Above the wake button of a card-operated cabinet handle, the case needs a separate end piece. It covers the electronics and holds down half of the light ring.

Datum: y from the handle's lower end, z from the case's back, x from the centre line.

- Case outline: 38 mm wide, ending in a half circle at y 240. Rim at z 24. The crowned face continues from the cover, z 35 at y 205.
- The cap starts at y 206.2, against a 2.4 mm clear band.
- Light ring, centred at y 205: collar 20 mm across, flange 23.2 mm across with its front at z 30.4.
- Housing lips: 1 mm wide, 1.2 mm high, x ±17.5, y 209 to 220.
- Two 2.9 mm tapping screws from behind at (±11.5, 220), their tips at z 31. Board top at z 22.
- Knocks and thumb pressure; indoors to 50 °C; UL 94 V-0.
- 12,000 a year.

A small shell with screw bosses and a visible face is a plain two-plate moulding. PA6-GF30 V0 meets the flame class and holds a tapping screw without inserts.

The main wall is 2 mm. Round the button the face dips in a shallow cone, which leads the finger in. Under it, a 20.3 mm bore clears the ring's collar, and a seat at z 30.4 presses on its flange, so the ring needs no fastening of its own.

Two bosses, about 6 mm across with 2.5 mm pilot holes, stand on the board at z 22. The screws bite 9 mm into them and clamp the board in the same stroke. Grooves in the rim, 0.15 mm larger all round than the housing's lips, place the cap sideways and along. The end beside the clear band shows through it, so the gate stays away from there. It overlaps the underside of the rim at y 223, past a groove, and is trimmed flush; the housing then hides its mark.

The model, in CadQuery:

```python
"""Top cap."""

import math
import cadquery as cq

LENGTH, WIDTH, HEIGHT = 240, 38, 38
FRONT_Z = 24
WALL = 2
RIB = 1.6
DRAFT = 0.6
CROWN_Y, ALONG_R, ACROSS_R = 116, 1300, 90
BEVEL, BEVEL_R = 3.6, 1.2
CAP_LIP_Y = (209, 220)
LIP_H = 1.2
BUTTON_Y = 205
RING_D = 20
DISH_D = 27.4
DISH_DEPTH = 1.8
BAND = 2.4
RING_SEAT_Z = 30.4
BOARD_Z = 20.4
BOARD_T = 1.6
BOARD_TOP = BOARD_Z + BOARD_T
BOSS_D = 6.2
PILOT_D = 2.4


def pair(x, y):
    return [(-x, y), (x, y)]


CAP_SCREWS = pair(11.5, 220)


def block(width, ys, z0, z1, xs=(0,)):
    """A drafted pad or pocket between two heights y."""
    return (
        cq.Workplane(origin=(0, 0, z0))
        .pushPoints([(x, sum(ys) / 2) for x in xs])
        .rect(width, ys[1] - ys[0])
        .extrude(z1 - z0, taper=DRAFT)
    )


def boss(points, d, z0, z1):
    """Drafted round bosses or bores."""
    h = abs(z1 - z0)
    cone = cq.Solid.makeCone(
        d / 2,
        d / 2 - h * math.tan(math.radians(DRAFT)),
        h,
        cq.Vector(0, 0, 0),
        cq.Vector(0, 0, z1 - z0),
    )
    return (
        cq.Workplane(origin=(0, 0, z0))
        .pushPoints(points)
        .eachpoint(lambda loc: cone.moved(loc), useLocalCoordinates=True)
    )


def grown(ys, by):
    return ys[0] - by, ys[1] + by


def crown(depth=0):
    """All that lies behind the face, lowered by depth. The face is crowned along and across."""
    x, y = 0.6 * WIDTH, 0.6 * LENGTH
    steps = [i / 15 for i in range(-15, 16)]
    points = [
        [
            cq.Vector(
                i * x,
                CROWN_Y + j * y,
                HEIGHT - depth - (i * x) ** 2 / (2 * ACROSS_R) - (j * y) ** 2 / (2 * ALONG_R),
            )
            for j in steps
        ]
        for i in steps
    ]
    face = cq.Face.makeSplineApprox(points, tol=1e-4, minDeg=3, maxDeg=8)
    return cq.Solid.extrudeLinear(face, cq.Vector(0, 0, -2 * HEIGHT))


def face_z(y):
    return HEIGHT - (y - CROWN_Y) ** 2 / (2 * ALONG_R)


TILT = (BUTTON_Y - CROWN_Y) / ALONG_R
DISH_PLANE = cq.Plane(
    origin=(0, BUTTON_Y, face_z(BUTTON_Y)),
    xDir=(0, -math.cos(TILT), math.sin(TILT)),
    normal=(0, math.sin(TILT), math.cos(TILT)),
)


def dish(depth=0):
    """The shallow cone round the button, square to the face."""
    slope = DISH_DEPTH / (DISH_D - RING_D) * 2
    cone = cq.Solid.makeCone(
        RING_D / 2 - 1,
        RING_D / 2 + 5,
        6 * slope,
        cq.Vector(0, 0, -DISH_DEPTH - slope - depth),
        cq.Vector(0, 0, 1),
    )
    return cq.Workplane(obj=cone.moved(cq.Location(DISH_PLANE)))


def from_corner(edge):
    """How far an edge starts from where the left side runs into the top end."""
    corner = cq.Vector(-WIDTH / 2, LENGTH - WIDTH / 2, HEIGHT)
    return (edge.startPoint() - corner).Length


def skin(inset=0):
    """The crowned and bevelled front, or the room under it."""
    body = (
        cq.Workplane(origin=(0, LENGTH / 2, FRONT_Z))
        .slot2D(LENGTH - 2 * inset, WIDTH - 2 * inset, 90)
        .extrude(HEIGHT + 1 - FRONT_Z, taper=DRAFT)
        .intersect(cq.Workplane(obj=crown(inset)))
    )
    # the bevel runs round from the left corner of the top end
    if min(from_corner(e) for e in body.faces(">Z").edges().vals()) > WIDTH / 2:
        body = body.mirror("YZ")
    body = body.faces(">Z").edges().sort(from_corner).chamfer(BEVEL - 0.6 * inset)
    if not inset:
        # the long edges on both sides of the bevel
        body = (
            body.edges()
            .filter(lambda e: e.Length() > 2 * BEVEL and e.Center().z > FRONT_Z + 1)
            .fillet(BEVEL_R)
        )
    return body.cut(dish(inset))


def front_shell(screws):
    """What cover and cap share: wall, the ring's seat and screw bosses."""
    shell = (
        boss([(0, BUTTON_Y)], RING_D + 2 * RIB + 0.3, HEIGHT, RING_SEAT_Z)
        .union(boss(screws, BOSS_D, HEIGHT, BOARD_TOP))
        .intersect(skin(WALL / 2))
        .union(boss(screws, BOSS_D - 0.2, FRONT_Z + 1, BOARD_TOP))
        .union(skin().cut(skin(WALL)))
    )
    for x, y in screws:
        shell = shell.cut(boss([(x, y)], PILOT_D + 0.1, BOARD_TOP, face_z(y) - 2.2))
    return shell.cut(boss([(0, BUTTON_Y)], RING_D + 0.3, HEIGHT, FRONT_Z))


def cap_zone():
    return block(2 * WIDTH, (BUTTON_Y + BAND / 2, LENGTH + 5), FRONT_Z - 6, HEIGHT + 2)


def lips(ys, more=0):
    x = WIDTH / 2 - WALL + 0.5
    return block(1 + 2 * more, grown(ys, more), FRONT_Z, FRONT_Z + LIP_H + more, xs=(-x, x))


cap = front_shell(CAP_SCREWS).intersect(cap_zone()).cut(lips(CAP_LIP_Y, 0.15))

result = cap
```
